From the middle of each side of a drone's landing gear, a stay rises to the hub. We need the bracket that joins its upper end to the hub's flat underside, 100 a year.

The hub offers two M5 threads, 32 mm apart on a line that points outward from its centre. Take the point midway between them as the datum. The stay comes up in the vertical plane through that line, 21.5° from upright. It ends in a fork with a 6.3 mm slot that is 13 mm deep behind the pin, and its tip is rounded to 12 mm about the pin. The pin is an M6 bolt, square to that plane, and the fork must be free to find its angle during assembly.

If the gear shared the standing weight of 115 kg evenly among four legs and two stays, each would carry 190 N. Landings multiply that, and the stay may push or pull.

The stay's force lies in one plane, so a single lug in that plane carries it, under a flange that spreads it to two screws. I mill both in one from 6061-T6, which saves a weld in a part this small.

The flange is 24 x 46 mm and 5 mm thick, with 5.5 mm holes 32 mm apart. The lug is 6 mm thick, so it enters the fork with 0.3 mm of play. Its end is rounded by 9 mm about the hole, which keeps it clear of the slot's bottom at any angle.

The 6.1 mm hole lies 19 mm below the hub. Less the flange and the fork's 12 mm tip, that leaves 2 mm for the fork to turn. A longer lug would only add leverage on the screws.

CAD program (CadQuery, mm):

```python
"""Stay mount."""

import cadquery as cq

CLEAR = {3: 3.4, 4: 4.5, 5: 5.5, 6: 6.6, 8: 8.5}
STAY_BOLT = 16
LUG_R = 9
LUG_THICK = 6
PIN_HOLE = 6.1
STAY_FLANGE, STAY_DROP = (24, 46, 5), 19


def hanging_lug(top, drop, r, thick, hole):
    """A round-ended lug below z = top, with its pin along x."""
    return (
        cq.Workplane("YZ")
        .moveTo(-r, top)
        .lineTo(-r, -drop)
        .threePointArc((0, -drop - r), (r, -drop))
        .lineTo(r, top)
        .close()
        .moveTo(0, -drop)
        .circle(hole / 2)
        .extrude(thick / 2, both=True)
    )


mount = (
    cq.Workplane("XY")
    .rect(*STAY_FLANGE[:2])
    .extrude(-STAY_FLANGE[2])
    .edges("|Z")
    .fillet(4)
    .faces(">Z")
    .workplane(origin=(0, 0, 0))
    .pushPoints([(0, -STAY_BOLT), (0, STAY_BOLT)])
    .hole(CLEAR[5])
    .union(hanging_lug(-STAY_FLANGE[2], STAY_DROP, LUG_R, LUG_THICK, PIN_HOLE))
)

result = mount
```
